This is the left outer wall of a tunnel oven's body, 57.5 mm outside a chamber at 320 °C and packed with wool behind. Positions are from the body's lower front corner, back and up. The front post ends 45 mm back, the rear wall's inner face is at 1080, and the top cover's underside at 527. The tunnel mouth, 65 to 765 back and 62 to 447 up, must stay open for parts to slide through. Its removable closures need M5 threads at 150 and 680 back, 44 and 463 up. The lower closure also bears one end of the conveyor. The base offers 3.2 mm holes 13 up, at 90, 560 and 1030 back. The rear wall needs M5 threads 12 mm inward from the outer face, at 40, 100, 392 and 452 up; the cover's 4.2 mm tapping screws come down 12 mm inward at 860 and 1020 back. Expect 200 N knocks and wet cleaning. Yearly need: 200.

The wall carries closures, wool and a share of the conveyor, not the chamber, so 1 mm 304 sheet is enough, laser-cut and folded. Even if one of the three base screws took all of 500 N from the conveyor, the edge of its hole would bear only 500 / (4.2 x 1) = 119 MPa, well under the 210 or so at which 304 yields. Three 22 mm flanges turn inward, at the back, the top and the front. The first two give the rear wall and cover something to screw to, and all three stiffen their edges. The corners between them stay open, so they need no weld.

M5 threads do not hold in 1 mm sheet. The four closure points and the four in the back flange therefore get 6.4 mm holes for hardened clinch nuts. The base screws pass through 4.5 mm holes; the cover's tapping screws bite in 3.2 mm holes in the top flange.

The panel starts 45.5 mm back, which leaves the post 0.5 mm, and its lower edge stays 2 mm up, clear of what the body stands on. The mouth leaves a strip only 19.5 mm wide at the front, and the base screws hold only the panel's foot. A 200 N knock halfway up the strip's 385 mm gives 9625 Nmm (200 x 385 / 8). A flat strip has a section of only 3.25 mm³, so it would see about 3000 MPa, where 304 yields near 210, and buckle inward. The front flange, from 26 to 525 mm up, raises the section to about 126 mm³ and brings the stress down to about 76 MPa.

The front flange starts above the base's rim. Below it the panel's edge stands back to the bend, 47.5 mm back, so the fold needs no relief cut. The flange reaches 10 mm into the wool behind the post. The designer of that wool is asked for a rebate of 11 x 11 mm down the whole of its rear outer corner, open to the rear, so that the wool still goes in from the front.

The model, in CadQuery:

```python
"""Left end panel.

The origin is the middle of the body's lower front edge: x runs to the right, y back and z up.
The wall's outer face lies at x = -625.
"""

import cadquery as cq

SKIN = 1
PILOT = 3.2  # for ST4.2 tapping screws, ISO 7049
CLEAR = {3: 3.2, 4: 4.5, 5: 5.5, 6: 6.6, 8: 9}
CLINCH = {5: (6.4, 8.7, 2), 8: (10.5, 12.7, 5.5)}  # hole, body, height
SIDES = (-1, 1)
WIDTH = 1250
HALF = WIDTH / 2
DEPTH = 1080
HEIGHT = 528
SKIRT = 2
UNDER = HEIGHT - SKIN
FLANGE = 22
POST_D = 45
FRONT = POST_D + 0.5
FRONT_BEND = FRONT + 2 * SKIN  # the flat wall starts here
FRONT_FLANGE_Z = (FLANGE + 2 * SKIRT, UNDER - 2 * SKIN)  # from above the base's rim to the top bend
SEAM_X = HALF - 12
END_TOP_HOLES = [(-SEAM_X, 860), (-SEAM_X, 1020)]
END_FOOT_HOLES = [(90, 13), (560, 13), (1030, 13)]
BACK_ZS = (40, 100, 392, 452)
ROOF_Z = 465
TUNNEL_Y, MOUTH_W, CLOSURE_ZS, CLOSURE_H, CLOSURE_PLAY = 415, 700, (185, 322), 123, 2
MOUTH_Z = (CLOSURE_ZS[0] - CLOSURE_H, CLOSURE_ZS[1] + CLOSURE_H + CLOSURE_PLAY)
MOUTH = (MOUTH_W, MOUTH_Z[1] - MOUTH_Z[0])
WING_HOLES = [(s * 265, CLOSURE_H + 18) for s in SIDES]
PANEL_NUT_HOLES = [(TUNNEL_Y + y, edge + s * z) for y, z in WING_HOLES for s, edge in zip(SIDES, CLOSURE_ZS)]


def fold(plane, start, end):
    """Bent sheet section: up the outer face of the wall from start to end, then inward along the flange."""
    return (
        plane.moveTo(-HALF, start)
        .lineTo(-HALF, end - 2 * SKIN)
        .tangentArcPoint((-HALF + 2 * SKIN, end), relative=False)
        .lineTo(-HALF + FLANGE, end)
        .lineTo(-HALF + FLANGE, end - SKIN)
        .lineTo(-HALF + 2 * SKIN, end - SKIN)
        .tangentArcPoint((-HALF + SKIN, end - 2 * SKIN), relative=False)
        .lineTo(-HALF + SKIN, start)
        .close()
    )


# wall with the back flange, its upper strip with the top flange, and its front edge with the front flange
back = fold(cq.Workplane("XY", origin=(0, 0, SKIRT)), FRONT_BEND, DEPTH).extrude(UNDER - 2 * SKIN - SKIRT)
top = fold(cq.Workplane("XZ", origin=(0, DEPTH - 2 * SKIN, 0)), ROOF_Z, UNDER).extrude(
    DEPTH - 2 * SKIN - FRONT_BEND
)
front = fold(cq.Workplane("XY", origin=(0, 0, FRONT_FLANGE_Z[0])), -FRONT_BEND - SKIN, -FRONT).extrude(
    FRONT_FLANGE_Z[1] - FRONT_FLANGE_Z[0]
)
front = front.mirror("XZ")  # fold puts its flange at the far end, so this one is drawn reversed
panel = back.union(top).union(front)

# openings in the wall
wall = cq.Workplane("YZ", origin=(-HALF - SKIN, 0, 0))
mouth = wall.center(TUNNEL_Y, sum(MOUTH_Z) / 2).rect(*MOUTH).extrude(3 * SKIN)
foot_holes = wall.pushPoints(END_FOOT_HOLES).circle(CLEAR[4] / 2).extrude(3 * SKIN)
nut_holes = wall.pushPoints(PANEL_NUT_HOLES).circle(CLINCH[5][0] / 2).extrude(3 * SKIN)

# holes in the flanges
back_holes = (
    cq.Workplane("XZ", origin=(0, DEPTH + SKIN, 0))
    .pushPoints([(-SEAM_X, z) for z in BACK_ZS])
    .circle(CLINCH[5][0] / 2)
    .extrude(3 * SKIN)
)
top_holes = (
    cq.Workplane("XY", origin=(0, 0, UNDER - 2 * SKIN))
    .pushPoints(END_TOP_HOLES)
    .circle(PILOT / 2)
    .extrude(3 * SKIN)
)

result = panel.cut(mouth).cut(foot_holes).cut(nut_holes).cut(back_holes).cut(top_holes)
```
